- Job: lower of two frame plates, 38 mm apart, that join a hexacopter's arms, legs and battery tray.
- Datum: aircraft centre, x to the right, nose toward -y; mm.
- Arm roots every 60° from +x: M3 at ±19 across each arm; 90 and 105 out on the two x arms, 139 and 154 on the other four.
- Leg brackets: M4 at x ±84 and ±104, y ±75.
- Tray and belly spacers: M3 at (±58.5, ±108) and (±58.5, ±56). Radios: M3 at (±25, ±144).
- Passing through: battery liner 104.4 x 239.2, corners R15.6; plugs needing 20 x 12 at (0, -167).
- Hull bosses, 9.4 across: (±48, -174), (±110, ±42), (±110, 93).
- Hull inside: 225 wide, y from -184 to 178, narrower at both ends.
- Load: 600 N outward at each arm.
- 200 a year.

The battery takes the middle, so the plate is a ring, and a side arm's 600 N bends the rail beside the bay. Taken as a free beam 240 mm long, that is 36 N m. The rail is 51 mm deep at its notches: 36,000 / (1.5 x 51² / 6) = 55 MPa. I use 1.5 mm 7075, which yields near 500 MPa.

The bay is 105.2 x 240, 0.4 mm clear of the liner all round, with R16 corners because the arms pull there. Hull bosses get notches with 1.3 mm of air. The four beside the side arms are opened out to R22, as a tight notch would raise the stress where the rail bends most.

Everything is a plain through cut: 3.4 mm holes for M3, 4.5 for M4. So the plate is laser-cut flat, brushed by hand and anodised, with no bends or threads.

CAD program (FreeCAD, mm):

```python
"""Lower plate."""

import math
import FreeCAD as App
import Part
from FreeCAD import Vector

ARMS = 6
CLEAR = {2: 2.4, 2.5: 2.9, 3: 3.4, 4: 4.5}  # clearance holes, ISO 273 medium
SHELL_SCREWS = [(s * x, y) for x, y in ((48, -174), (110, -42), (110, 42), (110, 93)) for s in (1, -1)]
SHELL_BOSS = 9
PLATE = 1.5
ROOT_R = [84, 133, 133, 84, 133, 133]
ROOT_SCREWS = [(x, y) for x in (6, 21) for y in (-19, 19)]
FRAME_EDGE = [(40, -177), (66, -164), (104, -132), (111, -104), (111, 104), (104, 126), (62, 158), (26, 172)]
BAY, BAY_R = (105.2, 240), 16  # wide corners, as the arms pull on the plates there
BOSS_ROOM, FLANK_NOTCH_R = SHELL_BOSS / 2 + 1.5, 22
TRAY_SPACERS = [(x, y) for x in (-58.5, 58.5) for y in (-108, 108)]
BELLY_SPACERS = [(x, y) for x in (-58.5, 58.5) for y in (-56, 56)]
NOSE_LEADS = (0, -167)
NOSE_LEAD_SLOT = (20, 12)
LEG_AT = (90, 384)
LEG_Y = 75
BRACKET_SCREWS = [(-6, 0), (14, 0)]
RADIO_Y = (-144, 144)
RADIO_SCREWS = [(-25, 0), (25, 0)]


def round_corners(solid, radius):
    """Fillet all the upright edges of a plate."""
    return solid.makeFillet(radius, [e for e in solid.Edges if e.BoundBox.ZLength > PLATE / 2])


def outline(points, radius=0):
    """A polygon as a plate, its corners rounded if a radius is given."""
    wire = Part.makePolygon([Vector(x, y, 0) for x, y in [*points, points[0]]])
    solid = Part.Face(wire).extrude(Vector(0, 0, PLATE))
    return round_corners(solid, radius) if radius else solid


def both_sides(half):
    return [*half, *((-x, y) for x, y in reversed(half))]


def bore(solid, d, spots):
    """Cut round holes right through the plate."""
    return solid.cut([Part.makeCylinder(d / 2, PLATE, Vector(x, y, 0)) for x, y in spots])


def slot(length, width, spot):
    """A slot along x, as long overall as given."""
    x, y = spot
    r = width / 2
    c = length / 2 - r
    a, b = Vector(x - c, y - r, 0), Vector(x + c, y - r, 0)
    p, q = Vector(x + c, y + r, 0), Vector(x - c, y + r, 0)
    wire = Part.Wire([
        Part.LineSegment(a, b).toShape(),
        Part.Arc(b, Vector(x + c + r, y, 0), p).toShape(),
        Part.LineSegment(p, q).toShape(),
        Part.Arc(q, Vector(x - c - r, y, 0), a).toShape(),
    ])
    return Part.Face(wire).extrude(Vector(0, 0, PLATE))


def turned_by(spots, degrees, shift=(0, 0)):
    c, s = math.cos(math.radians(degrees)), math.sin(math.radians(degrees))
    return [((x + shift[0]) * c - (y + shift[1]) * s, (x + shift[0]) * s + (y + shift[1]) * c) for x, y in spots]


def moved(spots, dx, dy):
    return [(x + dx, y + dy) for x, y in spots]


ROOT_HOLES = [spot for k in range(ARMS) for spot in turned_by(ROOT_SCREWS, 360 * k / ARMS, (ROOT_R[k], 0))]
BRACKET_HOLES = [(i * (LEG_AT[0] + x), j * LEG_Y) for i in (1, -1) for j in (-1, 1) for x, _ in BRACKET_SCREWS]
RADIO_HOLES = [spot for y in RADIO_Y for spot in moved(RADIO_SCREWS, 0, y)]


def frame_ring():
    """The body of both centre plates: a ring round the battery's bay, notched for the shells' bosses; beside the side arms, where it bends most, the notches are wide."""
    flank = [(x, y) for x, y in SHELL_SCREWS if abs(y) < LEG_Y]
    ring = outline(both_sides(FRAME_EDGE), radius=12)
    ring = bore(ring, 2 * BOSS_ROOM, SHELL_SCREWS)
    ring = bore(ring, 2 * FLANK_NOTCH_R, [(x + math.copysign(FLANK_NOTCH_R - BOSS_ROOM - 0.1, x), y) for x, y in flank])
    bay = Part.makeBox(BAY[0], BAY[1], PLATE, Vector(-BAY[0] / 2, -BAY[1] / 2, 0))
    ring = ring.cut(round_corners(bay, BAY_R))
    return ring.cut(slot(*NOSE_LEAD_SLOT, NOSE_LEADS))


plate = frame_ring()
plate = bore(plate, CLEAR[3], ROOT_HOLES + TRAY_SPACERS + BELLY_SPACERS + RADIO_HOLES)
plate = bore(plate, CLEAR[4], BRACKET_HOLES)

result = plate.removeSplitter()
Part.show(result)
```
